At the end of a welding robot's forearm, the fork carries the bending hand and both of its motors, whose belts run outside the cheeks. Measure from the wrist centre, x toward the elbow, y along the bend axis. The forearm tube joins at x = 336 with a 44 mm spigot, six M6 on 60 mm and a 4 mm dowel at radius 40; cables enter there through 36 mm. The hand is 82 mm wide and reaches 60 mm to its rear corners. It swings 129° each way, with a 61 mm nose. Its reducer seats at y = −54 and its bearing cap at y = 54, each with a 63 mm pilot and eight M4 on 71 mm. Two motors, 60 mm square and 104 mm long, lie across on plates (four M4, 44 × 74) at x = 152.5, y = 49 and x = 247.5, y = −49. Peak torque is 178 N m about x. A domed cover with a gasket closes each side at y = ±60, over the belts, which run 67.5 to 79.5 mm out. Ten M3 hold it: one at each end (x = −48 and x = 325), and four each at z = ±48, evenly from x = 0 to x = 277. A zeroing notch in the rim of the +y cheek, midway between −x and −z, matches one in the hand. IP54; 300 a year.

Weight counts most at the end of the arm, so the fork is a sand casting in A356 with a cored motor room. One piece also lets both cheeks be bored in line, which keeps the two hand bearings true.

The cheeks' inner faces are 88 mm apart, 3 mm clear of the hand on each side. The notch between them has its ridge 74 mm from the wrist centre, 14 mm beyond the hand's corners. From there it slopes away up and down, nearly parallel to the nose at full bend.

Pockets outside each cheek, behind a 9 mm rim, take the bearing flanges and the motor plates. The belts run 7.5 mm beyond the rim, under the covers. The pockets' floors leave 10 mm of metal for the bearing screws and 9 mm for the motor plates'. A 64 mm high opening through both cheeks takes the 60 mm motors from either side. At the neck, six M6 at 12 kN hold 6 × 12 × 0.15 × 30 mm = 324 N m, against 178 N m.

The model, in CadQuery:

```python
"""Wrist fork."""

import math
import cadquery as cq

FOREARM = 826  # J3 to the wrist centre, along J4
DRAFT = 1  # degrees, on all sand castings
LEAN = math.tan(math.radians(DRAFT))
EDGE = 0.5  # lead-in chamfer
PITCH = {3: 0.5, 6: 1}
MARK_W = 3  # width and depth of the notches
SPIGOT_H = 4  # of the forearm tube's spigot, which enters the neck
ELBOW_NOSE = -118
DOWEL_D, DOWEL_L = 4, 12
SLOT_SPOTS = [(22, 37), (-22, 37), (-22, -37), (22, -37)]  # of the motor plates
RIB_W = 29
ROLL_LENGTH = 48
SHAFT_L = 173
TUBE_L = 151
TUBE_FLANGE_T = 16
TUBE_R = 49
TUBE_RIB_END = 54
FORK_PILOT, FORK_BORE = 44, 36
FORK_R, FORK_L, FORK_HALF, CHEEK = 52, 277, 60, 44
FORK_REAR = FOREARM + ELBOW_NOSE - ROLL_LENGTH - SHAFT_L - TUBE_L
NOTCH_TOP, NOTCH_RIDGE = 121, 74
NECK_R = TUBE_R - (TUBE_L - TUBE_FLANGE_T) * LEAN
POCKET_R, BEARING_FLOOR, MOTOR_FLOOR, FLOOR_STEP = 43, 54, 49, 118  # pockets under the belts
ROOM_START, ROOM_END, OPENING_H, LEDGE = 120, 312, 64, 40  # it leaves room for fingers at each motor's plugs
J6_MOTOR_X, J5_MOTOR_X = 152.5, 247.5  # for belts of 425 and 615
WRIST_PILOT = 63
RIM_R = 48
COVER_SPOTS = [(-RIM_R, 0), (FORK_L + RIM_R, 0), *((k * FORK_L / 3, z) for k in range(4) for z in (RIM_R, -RIM_R))]
FORK_SPOTS = [(30 * math.cos(math.radians(60 * k)), 30 * math.sin(math.radians(60 * k))) for k in range(6)]


def side(y):
    """The side view at y: its coordinates are x and z, and it looks toward -y."""
    return cq.Workplane("XZ", origin=(0, y, 0))


def cheek_face(way, y, x=0):
    """The workplane on a cheek that looks out of the metal."""
    return cq.Workplane(cq.Plane((x, way * y, 0), (1, 0, 0), (0, way, 0)))


def neck_face():
    return cq.Workplane("YZ", origin=(FORK_REAR, 0, 0))


def turned(face, spots, profile):
    """Revolves an outline of (radius, z) about the face's normal at each spot."""
    tool = cq.Workplane("XZ").polyline(profile).close().revolve(360, (0, 0), (0, 1)).val()
    return face.pushPoints(spots).eachpoint(lambda loc: tool.moved(loc), True)


def bore(face, d, depth):
    """A machined bore with its lead-in."""
    r = d / 2
    return turned(face, [(0, 0)], [(0, 0), (r + EDGE, 0), (r, -EDGE), (r, -depth), (0, -depth)])


def drilled(face, spots, d, depth, drill, drill_depth):
    """Blind holes; each ends in the drill's point."""
    return turned(face, spots, [
        (0, 0), (d / 2, 0), (d / 2, -depth), (drill / 2, -depth),
        (drill / 2, -drill_depth), (0, -drill_depth - 0.3 * drill),
    ])


def tapped(face, spots, d, depth):
    return drilled(face, spots, d, depth, d - PITCH[d], depth + 3 * PITCH[d])


def rib_section(r, across):
    u, v = (r, RIB_W / 2) if across else (RIB_W / 2, r)
    less = v * LEAN * (2 if across else 1)
    return [(u, 0), (u - less, v), (less - u, v), (-u, 0), (less - u, -v), (u - less, -v)]


def stadium(radius, y, depth):
    return side(y).center(FORK_L / 2, 0).slot2D(FORK_L + 2 * radius, 2 * radius).extrude(depth)


def belt_pocket(start, y, depth):
    """A cheek's pocket behind x = start."""
    return (
        side(y)
        .moveTo(start, -POCKET_R)
        .lineTo(FORK_L, -POCKET_R)
        .threePointArc((FORK_L + POCKET_R, 0), (FORK_L, POCKET_R))
        .lineTo(start, POCKET_R)
        .close()
        .extrude(depth)
        .edges("|Y and <X")
        .fillet(6)
    )


# Neck, with four ribs whose flanks have draft
neck_l = FORK_REAR - FORK_L
neck = neck_face().circle(NECK_R).extrude(-neck_l)
for across in (False, True):
    neck = neck.union(
        neck_face()
        .polyline(rib_section(TUBE_RIB_END, across)).close()
        .workplane(offset=-neck_l)
        .polyline(rib_section(FORK_R - 1, across)).close()
        .loft(ruled=True)
    )

fork = stadium(FORK_R, FORK_HALF, 2 * FORK_HALF).union(neck)

# the notch in which the hand swings
notch_start = -FORK_R - 1
for way in (1, -1):
    fork = fork.cut(
        cq.Workplane("XY")
        .moveTo((notch_start + NOTCH_RIDGE) / 2, 0)
        .rect(NOTCH_RIDGE - notch_start, 2 * CHEEK)
        .workplane(offset=way * FORK_R)
        .moveTo((notch_start + NOTCH_TOP) / 2, 0)
        .rect(NOTCH_TOP - notch_start, 2 * (CHEEK + FORK_R * LEAN))
        .loft(ruled=True)
    )

# The room of the two wrist motors
opening = (
    side(FORK_HALF)
    .center((ROOM_START + ROOM_END) / 2, 0)
    .rect(ROOM_END - ROOM_START, OPENING_H)
    .extrude(2 * FORK_HALF)
    .edges("|Y and <X").fillet(6)
    .edges("|Y and >X").fillet(26)
)
fork = fork.cut(belt_pocket(ROOM_START, LEDGE, 2 * LEDGE).union(opening))

# Belt pockets, bearing seats and screw holes of the cheeks
for way, motor_x in ((1, J6_MOTOR_X), (-1, J5_MOTOR_X)):
    seat_depth = BEARING_FLOOR - CHEEK + 1
    fork = (
        fork
        .cut(stadium(POCKET_R, way * FORK_HALF, way * (FORK_HALF - BEARING_FLOOR)))
        .cut(belt_pocket(FLOOR_STEP, way * FORK_HALF, way * (FORK_HALF - MOTOR_FLOOR)))
        .cut(bore(cheek_face(way, BEARING_FLOOR), WRIST_PILOT, seat_depth))
        .cut(cheek_face(way, BEARING_FLOOR).polarArray(71 / 2, 22.5, 360, 8).circle(4 / 2).extrude(-seat_depth))
        .cut(tapped(cheek_face(way, FORK_HALF), COVER_SPOTS, 3, 8))
        .cut(cheek_face(way, MOTOR_FLOOR, motor_x).pushPoints(SLOT_SPOTS).circle(4 / 2).extrude(LEDGE - MOTOR_FLOOR))
    )

# Neck seats, screw holes and dowel
fork = (
    fork
    .cut(bore(neck_face(), FORK_PILOT, SPIGOT_H + 1))
    .cut(neck_face().circle(FORK_BORE / 2).extrude(-24))
    .cut(tapped(neck_face(), FORK_SPOTS, 6, 12))
    .cut(drilled(neck_face(), [(40, 0)], DOWEL_D, DOWEL_L / 2, DOWEL_D - 0.2, DOWEL_L / 2 + 1))
)

# Notch in the rim, which a gauge blade lines up at zero
mark_at = -FORK_R / math.sqrt(2)
mark = (
    cq.Workplane(cq.Plane((mark_at, FORK_HALF, mark_at), (-1, 0, -1), (0, 1, 0)))
    .center(MARK_W / 2, 0)
    .slot2D(3 * MARK_W, MARK_W)
    .extrude(CHEEK - FORK_HALF)
)
result = fork.cut(mark)
```
